We need the cylinder that hangs under a gripper's steel body and houses its piston. Measure down from the joint face, on the bore axis.

The body's spigot, 44.935 mm across, enters 10 mm; its O-ring sits 6 to 8.5 mm down. The piston is 44.5 mm across and 23.5 mm tall, with a sliding O-ring and a guide ring for a 45 mm bore. It moves 8 mm, from the spigot's end to your floor. Its foot is a boss 22 mm across and 5 mm high.

The body has four M4 threads on a 53 mm circle, 60 degrees from the jaw direction. An M5 elbow at the rear feeds air under the piston. The wrist plate lies 29 mm in front of the axis and must not be touched.

Pressure is 6 bar, and the piston can press on the floor with 1,155 N. Coolant and chips outside. Build rate: 300 a year.

The spigot, stroke and piston add up to 10 + 8 + 23.5 = 41.5 mm, so a 6 mm floor makes the cylinder 47.5 mm high. It is turned from 6061 to save mass, then honed and hard anodised for the sliding seal. The coating closes the 45 mm bore to 44.975 mm.

The mouth opens to 46.6 mm over 3 mm, at 15 degrees, to lead the rings in. A 6 mm wide groove near the floor gives the hone its run-out, and the air port opens into it beside the piston's boss.

The outside is 63 mm round with flats 57 mm apart. The front flat is therefore 28.5 mm from the axis, 0.5 mm clear of the wrist. Four long M4 bolts pass through the wall, each carrying 1,155 / 4 = 289 N. Their holes leave 1.75 mm to the bore and 0.95 mm at its mouth. Their heads are sunk 4.5 mm into the underside.

The part in build123d (millimetres):

```python
"""Cylinder, from the middle of its underside, z up: the joint face is at z = 47.5, the rear at +Y."""

from math import cos, radians, sin
from build123d import *

CLEARANCE = {4: 4.5, 5: 5.5, 6: 6.6}
CYL_D, CYL_FLATS, CYL_H, CYL_EDGE = 63, 57, 47.5, 1
BORE, FLOOR, CYL_PORT_Z = 45, 6, 9
LEAD_IN, MOUTH_D = 3, 46.6  # 15 degrees, for the rings
RUN_OUT_D, RUN_OUT_W, RUN_OUT_Z = 45.6, 6, FLOOR + 0.3  # room for the hone; the port opens into it
BOLT_CIRCLE, BOLT_ANGLE, BOLT_CBORE_D, BOLT_CBORE = 53, 60, 7.5, 4.5  # four M4 bolts
BOLTS = [(sx * BOLT_CIRCLE / 2 * cos(radians(BOLT_ANGLE)), sy * BOLT_CIRCLE / 2 * sin(radians(BOLT_ANGLE)))
         for sx, sy in ((1, 1), (-1, 1), (-1, -1), (1, -1))]
OPENING_PORT = Location((0, CYL_FLATS / 2, CYL_PORT_Z), (-90, 0, 0))
BASE = (Align.CENTER, Align.CENTER, Align.MIN)

with BuildPart() as cylinder:
    with BuildSketch(Plane.XZ):
        Polygon((0, 0), (CYL_D / 2 - CYL_EDGE, 0), (CYL_D / 2, CYL_EDGE), (CYL_D / 2, CYL_H), (MOUTH_D / 2, CYL_H),
                (BORE / 2, CYL_H - LEAD_IN), (BORE / 2, FLOOR), (0, FLOOR), align=None)
        with Locations((0, RUN_OUT_Z)):
            Rectangle(RUN_OUT_D / 2, RUN_OUT_W, align=Align.MIN, mode=Mode.SUBTRACT)
    revolve()
    Box(CYL_D, CYL_FLATS, CYL_H, align=BASE, mode=Mode.INTERSECT)
    with Locations(*[Location(at, (180, 0, 0)) for at in BOLTS]):
        CounterBoreHole(CLEARANCE[4] / 2, BOLT_CBORE_D / 2, BOLT_CBORE)
    with Locations(OPENING_PORT):  # M5
        Hole(2.5, CYL_FLATS / 2)

result = cylinder.part
```
